The plate that floats on the grease in a pail has a pump's tube through its middle, and this part guides and seals it there. Taking the plate's upper face as datum, two 1 mm sheets with 40.3 mm holes are clamped from below by a slotted nut M40x1.5, 9 mm thick; the pail's floor comes to within 12 mm of the datum. The tube is 35 mm across. It is pushed in from above, foot first, and the foot tapers to 31 mm. Afterwards the plate slides down the tube under less than 1 bar, and no air may pass. A small cup for pressing the plate down by hand is fixed by an M5 stud, 18.5 mm above the datum; the cup's boss, 10 mm across, meets this part 28 mm from the tube's axis. 2,000 are needed yearly.

Sealing and easy sliding come first. The bore is 35.3 mm, and a 35 x 2 O-ring sits in a groove 38.2 mm across. That makes a gland 1.6 mm deep and a squeeze of 20%, enough for less than 1 bar without much drag.

A 3 mm cone opens the top of the bore to 41 mm, so the tapered foot finds its way in when the user cannot see it.

The body is 56 mm across, which brings its side to the cup's boss, and 25 mm high. The M5 hole breaks into the bore, but more than 5 mm above the O-ring's groove, so it opens no path for air through the seal.

The spigot is 11.5 mm long and stays 0.5 mm off the floor. A plain seat centres it in the sheets, and the M40x1.5 thread follows a relief. Apart from the M5 cross hole, this is turning work in free-cutting steel, blackened.

CAD program (FreeCAD, mm):

```python
"""Hub."""

import FreeCAD as App
import Part
from FreeCAD import Vector

EDGE = 0.5  # edge break
LEAD = 1  # lead-in of threads and bores
M5 = 5
BORE = 32
SLIDE_BORE = 35.3
SPIGOT_D = 40
SPIGOT_L = 11.5
SPIGOT_SEAT = 1.7
SPIGOT_RELIEF_D = 38
SPIGOT_RELIEF = 1.6
COLLAR_CHAMFER = 1.5
HUB_D, HUB_H, HUB_CONE, HUB_GLAND_Z, DISH_Z = 56, 25, 3, 8, 18.5
GLAND_D = 38.2
GLAND_W = 2.65


def turned(*points):
    """A revolved outline of (diameter, z) corners."""
    corners = [Vector(d / 2, 0, z) for d, z in points]
    outline = Part.Face(Part.makePolygon(corners + corners[:1]))
    return outline.revolve(Vector(0, 0, 0), Vector(0, 0, 1), 360)


def groove(d0, d1, z, width):
    return turned((d0, z), (d1, z), (d1, z + width), (d0, z + width))


def cross_hole(d, start, way, depth):
    return Part.makeCylinder(d / 2, depth, start, way)


def slider(d, height, cone, screw, screw_z):
    """A body with a bore that leads the tube in, a spigot with a seat for the sheets and a thread, and a tapped cross hole."""
    body = turned(
        (SLIDE_BORE + 2 * EDGE, -SPIGOT_L),
        (SPIGOT_D - 2 * LEAD, -SPIGOT_L),
        (SPIGOT_D, -SPIGOT_L + LEAD),
        (SPIGOT_D, 0),
        (d - 2 * EDGE, 0),
        (d, EDGE),
        (d, height - COLLAR_CHAMFER),
        (d - 2 * COLLAR_CHAMFER, height),
        (SLIDE_BORE + 2 * cone, height),
        (SLIDE_BORE, height - cone),
        (SLIDE_BORE, -SPIGOT_L + EDGE),
    )
    body = body.cut(groove(SPIGOT_RELIEF_D, d, -SPIGOT_SEAT - SPIGOT_RELIEF, SPIGOT_RELIEF))
    return body.cut(cross_hole(screw, Vector(0, 0, screw_z), Vector(1, 0, 0), d))


hub = slider(HUB_D, HUB_H, HUB_CONE, M5, DISH_Z)
hub = hub.cut(groove(BORE, GLAND_D, HUB_GLAND_Z, GLAND_W))

result = hub
Part.show(result)
```
